We hang pumps, beams and a plug holder on a drone's round legs, and want a single part for all thirteen places. That makes 1,300 a year.

The leg is a drawn aluminium tube, 20 mm ±0.1. It must not be drilled for this, and the height is set with a gauge during assembly. Whatever is mounted has a flat face 13.5 mm from the leg's axis and one M4 hole, 18 mm to the side of that axis. Most mounted parts are 2 mm sheet.

The worst place helps to carry battery and water tank: in a hard landing each clamp there takes 170 N, mostly along the leg, and a cross beam pulls across it with 300 N. Spray, detergent and vibration are normal.

The clamp must grip anywhere along the tube and offer a flat seat. One screw can do both: it passes the mounted sheet and the near ear, and threads into the far ear, so tightening it fixes the sheet and closes the clamp.

The bore is 20.2 mm, which passes the largest tube, and a 2 mm slit lets it close. The ring is 27 mm across, so its wall is 3.4 mm. The near ear is flush with the 13.5 mm seat. The far ear holds 8 mm of M4 thread, twice the screw's diameter.

An M4 drawn to 3 kN gives at least 2 x 0.15 x 3,000 = 900 N of grip against the 170 N. The pull across the leg bears on the bore, but it acts in the middle of the sheet, 14.5 mm from the leg's axis, and so also twists the clamp with 300 x 14.5 = 4,350 N mm. At the tube's radius of 10 mm that is 435 N. Together with the 170 N along the leg it makes √(435² + 170²) = 467 N, about half the grip, so the clamp holds. At 14 mm thick the part comes from 6061 flat bar, milled in three set-ups. It is tumbled, since hands work round it, and anodised.

The model, in FreeCAD:

```python
"""Leg clamp."""

import math
import FreeCAD as App
import Part
from FreeCAD import Vector

CLEAR = {3: 3.4, 4: 4.5, 5: 5.5, 6: 6.6}  # ISO 273 medium
LEAD_IN = 0.5
SLIT = 2
BLEND = 5.5  # seen from the end
LEG_BORE = 20.2  # for drawn tube of +-0.1
FITTING_W = 27  # across the ring; the seat lies half of it from the leg's axis
CLAMP_H = 14
CLAMP_EAR = 24
CLAMP_SCREW_Y = 18
CLAMP_BACK = 9
CORNER = 2
DOWN = Vector(0, 0, -1)
RIGHT = Vector(1, 0, 0)


def pinch(at, way, near, far):
    """A pinch screw's holes: clear through the near ear, tapped in the far one."""
    return [(at, way, CLEAR[4], near + SLIT / 2), (at + way * (near + SLIT), way, 4, far)]


# Each hole: at, way, d, depth
CLAMP_HOLES = pinch(Vector(-FITTING_W / 2, CLAMP_SCREW_Y, 0), RIGHT, (FITTING_W - SLIT) / 2, CLAMP_BACK - SLIT / 2) + [(Vector(0, 0, CLAMP_H / 2), DOWN, LEG_BORE, CLAMP_H)]


def drill(part, holes):
    """Cuts the holes."""
    for at, way, d, depth in holes:
        part = part.cut(Part.makeCylinder(d / 2, depth, at, way))
    return part


def lead_in(part, hole, both_ends=False):
    """Chamfers a bore's mouth."""
    at, way, d, depth = hole
    for mouth, inward in [(at, way), (at + way * depth, way * -1)][:1 + both_ends]:
        part = part.cut(Part.makeCone(d / 2 + LEAD_IN, d / 2, LEAD_IN, mouth, inward))
    return part


def slab(x, y, z):
    """A block between the given limits."""
    return Part.makeBox(x[1] - x[0], y[1] - y[0], z[1] - z[0], Vector(x[0], y[0], z[0]))


def both(size):
    return -size / 2, size / 2


def arc(centre, radius, start, end):
    """An arc between two angles in degrees."""
    points = []
    for angle in (start, (start + end) / 2, end):
        a = math.radians(angle)
        points.append(centre + Vector(math.cos(a), math.sin(a), 0) * radius)
    return Part.Arc(*points).toShape()


half = FITTING_W / 2
z = -CLAMP_H / 2

# The blend touches the ring and the back of the ear
blend_x = CLAMP_BACK + BLEND
blend_y = math.sqrt((half + BLEND) ** 2 - blend_x ** 2)
blend_angle = math.degrees(math.atan2(blend_y, blend_x))

ring = arc(Vector(0, 0, z), half, -180, blend_angle)
blend = arc(Vector(blend_x, blend_y, z), BLEND, 180 + blend_angle, 180)
back_corner = arc(Vector(CLAMP_BACK - CORNER, CLAMP_EAR - CORNER, z), CORNER, 0, 90)
front_corner = arc(Vector(-half + CORNER, CLAMP_EAR - CORNER, z), CORNER, 90, 180)
shape = Part.Wire([
    ring,
    blend,
    Part.makeLine(Vector(CLAMP_BACK, blend_y, z), Vector(CLAMP_BACK, CLAMP_EAR - CORNER, z)),
    back_corner,
    Part.makeLine(Vector(CLAMP_BACK - CORNER, CLAMP_EAR, z), Vector(-half + CORNER, CLAMP_EAR, z)),
    front_corner,
    Part.makeLine(Vector(-half, CLAMP_EAR - CORNER, z), Vector(-half, 0, z)),
])

clamp = Part.Face(shape).extrude(Vector(0, 0, CLAMP_H))
clamp = drill(clamp, CLAMP_HOLES)
clamp = lead_in(clamp, CLAMP_HOLES[-1], both_ends=True)
clamp = clamp.cut(slab(both(SLIT), (0, CLAMP_EAR), both(CLAMP_H)))

result = clamp.removeSplitter()
Part.show(result)
```
